Design the housing of a spray gun's trigger-operated air valve, which screws into the gun and comes out as one unit. Depths are from the port's face: M12 × 1 to 9 mm, with a 12.6 mm O-ring recess 2 mm deep at the mouth, then an 11 mm bore to 18.2, whose drill point leads into a 10.5 mm bore to 31. Supply air at up to 6 bar arrives deeper than 22 mm; the 4.5 mm outlet opens between 8 and 17. Inside, it holds a soft seat ring, 7.58 mm across, whose front lies 10.3 mm deep, and a soft stem bush, 6.08 mm across, which ends 8.5 mm outside the face and whose lip reaches 6.7 mm deep. A 3 mm stem runs through both and out to the trigger. The air pushes the housing out with 75 N. Make 30,000 a year.

The poppet seals only if seat and bush share an axis. Both bores, 7.5 and 6 mm, are therefore reamed from the inner end in one chucking. They grip the soft parts by 0.08 mm, and a step at each bore's end locates them.

The housing is turned from brass C360 and plated, with a 12 mm hexagon milled on its outer end. The M12 thread carries 75 N easily.

Four 2.5 mm ports, centred 8.4 mm deep, open between the bush's lip and the seat. Together they have 19.6 mm², more than the outlet's 15.9. A 9.2 mm waist collects their air and leads it round to the outlet.

An O-ring near the inner end parts supply from outlet. Its groove leaves 0.68 mm of wall over the seat's bore. A second ring lies under the 15.5 mm shoulder and seals the port.

CAD program (FreeCAD, mm):

```python
"""Valve body."""

import math

import FreeCAD as App
import Part
from FreeCAD import Vector

M12 = (12, 1)
M12_RELIEF = (10.2, -2, 0)
CAGE_OUT = [(9.6, -22), (10.4, -21.4), (10.4, -7.1), (M12[0], -6.3), (M12[0], 0), (15.5, 0), (15.5, 2), (14.5, 2.5), (13.6, 2.5), (13.6, 8.7), (11.4, 9.5)]
CAGE_GROOVES = [(8.85, -20.6, -19.1), (9.2, -17.8, -7.1), M12_RELIEF]
SEAT_D = 7.5
SEAT_FLOOR = -10.3
GUIDE_D = 6
GUIDE_FLOOR = 8.5
CAGE_IN = [(SEAT_D, -22), (SEAT_D, SEAT_FLOOR), (GUIDE_D, SEAT_FLOOR), (GUIDE_D, GUIDE_FLOOR), (3.6, GUIDE_FLOOR), (3.6, 9.5)]
CAGE_AF, CAGE_HEX, CAGE_PORTS, CAGE_PORT_D, CAGE_PORT_Z = 12, (2.5, 9.5), 4, 2.5, -8.4


def turned(outline):
    """A round piece from its outline of diameters and heights."""
    points = [(0, outline[0][1]), *[(d / 2, z) for d, z in outline], (0, outline[-1][1])]
    wire = Part.makePolygon([Vector(x, 0, z) for x, z in points + points[:1]])
    return Part.Face(wire).revolve(Vector(0, 0, 0), Vector(0, 0, 1), 360)


def with_hexagon(piece, across, start, end):
    """Six flats milled on a turned piece."""
    radius = across / 2 / math.cos(math.radians(30))
    angles = [math.radians(30 + 60 * i) for i in range(6)]
    corners = [Vector(radius * math.cos(a), radius * math.sin(a), start) for a in angles]
    hexagon = Part.Face(Part.makePolygon(corners + corners[:1])).extrude(Vector(0, 0, end - start))
    flats = Part.makeCylinder(across, end - start, Vector(0, 0, start)).cut(hexagon)
    return piece.cut(flats)


cage = turned(CAGE_OUT).cut(turned(CAGE_IN))
for d, start, end in CAGE_GROOVES:
    groove = Part.makeCylinder(20, end - start, Vector(0, 0, start)).cut(
        Part.makeCylinder(d / 2, end - start, Vector(0, 0, start))
    )
    cage = cage.cut(groove)

cage = with_hexagon(cage, CAGE_AF, *CAGE_HEX)

# air ports
port = Part.makeCylinder(CAGE_PORT_D / 2, SEAT_D, Vector(0, 0, CAGE_PORT_Z), Vector(1, 0, 0))
for i in range(CAGE_PORTS):
    cage = cage.cut(port.rotated(Vector(0, 0, 0), Vector(0, 0, 1), i * 360 / CAGE_PORTS))

result = cage.removeSplitter()
Part.show(result)
```
